This part holds a depth camera at the very front of a robot, where it touches a wall before anything else does.

Datum: top of the plate it stands on; x right from the middle, y forward from mid-wheelbase, z up, mm. The plate has M3 threads at (±16, 174) and (±48, 174) and is solid from y 168 to 192 within x ±68. The camera, 165 wide, 24 high and 174 g, has its flat back at y 183, with two M3 threads at x ±22.5, z 57. Its lead leaves the middle of the back through a bush 8 in diameter. A plug is already moulded on the lead, so the lead can't be threaded through a closed hole.

Design load: 280 N straight back on the camera at z 57, with no lasting bend. Stay below the camera's top at z 69, within x ±80. Dry rooms; 200 a year.

Pushed back at 57 mm height, the post is a short cantilever. I cut it from 3 mm S235 and fold its foot back. Steel yields at 235 MPa, and in a harder crash it bends well before it cracks.

The foot is 120 mm wide and 15 mm deep, and so spreads the load over all four threads: 280 x 57 / 6 = 2.7 kN about its heel, 665 N a screw. Its holes end about 1 mm from the bend and would be pulled oval, so they are drilled after bending.

Above the foot the plate narrows to 70 mm, with an 8 mm radius at the shoulder. Beside the narrow part the folded edge stands 14 to 17 mm high. A press brake needs about 14 mm in 3 mm sheet: with the shoulder 6 mm lower the edge would be only 8 to 11 mm high, and the ends of the bend wouldn't fold cleanly. A window of 36 x 18 mm leaves 34 mm of width. At its lower edge the stress is 280 x 31 / 51 = 170 MPa. A stress peak of 1.4 at its corners would reach yield in the skin, so this place needs a test.

A 12 mm slot, open at the top, lets the lead drop in with its plug on. Two 3.4 mm holes flank the window.

CAD program (CadQuery, mm):

```python
"""Camera post. An upright plate, whose wide foot is folded back and screwed to the nose plate. It is steel, because the camera meets a wall first.
z is measured from the floor here: the top of the nose plate, which is the brief's datum, lies at z = 139."""

import cadquery as cq

SIDES = (-1, 1)
CLEAR_M3 = 3.4
DECK_Z = 135
NOSE_PLATE_T = 4
NOSE_PLATE_WINDOW = (104, 168)
NOSE_PLATE_TOP = DECK_Z + NOSE_PLATE_T
POST_X, POST_Y, POST_FOOT_X, POST_SHOULDER_Z, POST_WINDOW, POST_WINDOW_Z, POST_HOLE_AT = 35, 183, 60, 153, (36, 18), 174, (29, 176)  # the shoulder leaves the press brake an edge of 14 mm
POST_T, POST_BEND_R, POST_SCREW_XS, POST_SCREW_Y, POST_TOP, LEAD_SLOT_W = 3, 3, (16, 48), 174, 206, 12
CAMERA_Z = 196
CAMERA_SCREW_X = 22.5


def both_sides(x, *ys):
    return [(side * x, y) for side in SIDES for y in ys]


POST_SCREWS = [place for x in POST_SCREW_XS for place in both_sides(x, POST_SCREW_Y)]

heel = NOSE_PLATE_WINDOW[1]
bend_y = POST_Y - POST_T - POST_BEND_R
bend_z = NOSE_PLATE_TOP + POST_T + POST_BEND_R
front = cq.Workplane("XZ", origin=(0, POST_Y, 0))

section = (
    cq.Workplane("YZ")
    .moveTo(heel, NOSE_PLATE_TOP)
    .lineTo(bend_y, NOSE_PLATE_TOP)
    .tangentArcPoint((POST_Y, bend_z), relative=False)
    .lineTo(POST_Y, POST_TOP)
    .lineTo(POST_Y - POST_T, POST_TOP)
    .lineTo(POST_Y - POST_T, bend_z)
    .tangentArcPoint((bend_y, NOSE_PLATE_TOP + POST_T), relative=False)
    .lineTo(heel, NOSE_PLATE_TOP + POST_T)
    .close()
)

half = [(POST_FOOT_X, NOSE_PLATE_TOP), (POST_FOOT_X, POST_SHOULDER_Z), (POST_X, POST_SHOULDER_Z + POST_T), (POST_X, POST_TOP)]
half[2] = (POST_X, POST_SHOULDER_Z + POST_T)
face = (
    front.polyline(half + [(-x, z) for x, z in reversed(half)])
    .close()
    .extrude(POST_Y - heel)
    .edges("|Y").edges(">Z").fillet(4)
    .edges("|Y").edges(">>Z[2]").fillet(8)
    .edges("|Y").edges(">>Z[1]").fillet(2)
)

post = section.extrude(POST_FOOT_X, both=True).intersect(face)
post = post.edges("|Z").edges("<Y").fillet(3)

window = front.center(0, POST_WINDOW_Z).rect(*POST_WINDOW).extrude(POST_T).edges("|Y").fillet(4)
camera_holes = (
    front.pushPoints(both_sides(CAMERA_SCREW_X, CAMERA_Z) + both_sides(*POST_HOLE_AT))
    .circle(CLEAR_M3 / 2)
    .extrude(POST_T)
)
# open at the top: the camera's lead drops in with its plug on
lead_slot = (
    front.center(0, POST_TOP)
    .slot2D(2 * (POST_TOP - CAMERA_Z) + LEAD_SLOT_W, LEAD_SLOT_W, 90)
    .extrude(POST_T)
)
foot_holes = (
    cq.Workplane("XY", origin=(0, 0, NOSE_PLATE_TOP))
    .pushPoints(POST_SCREWS)
    .circle(CLEAR_M3 / 2)
    .extrude(POST_T)
)

result = post.cut(window).cut(camera_holes).cut(lead_slot).cut(foot_holes)
```
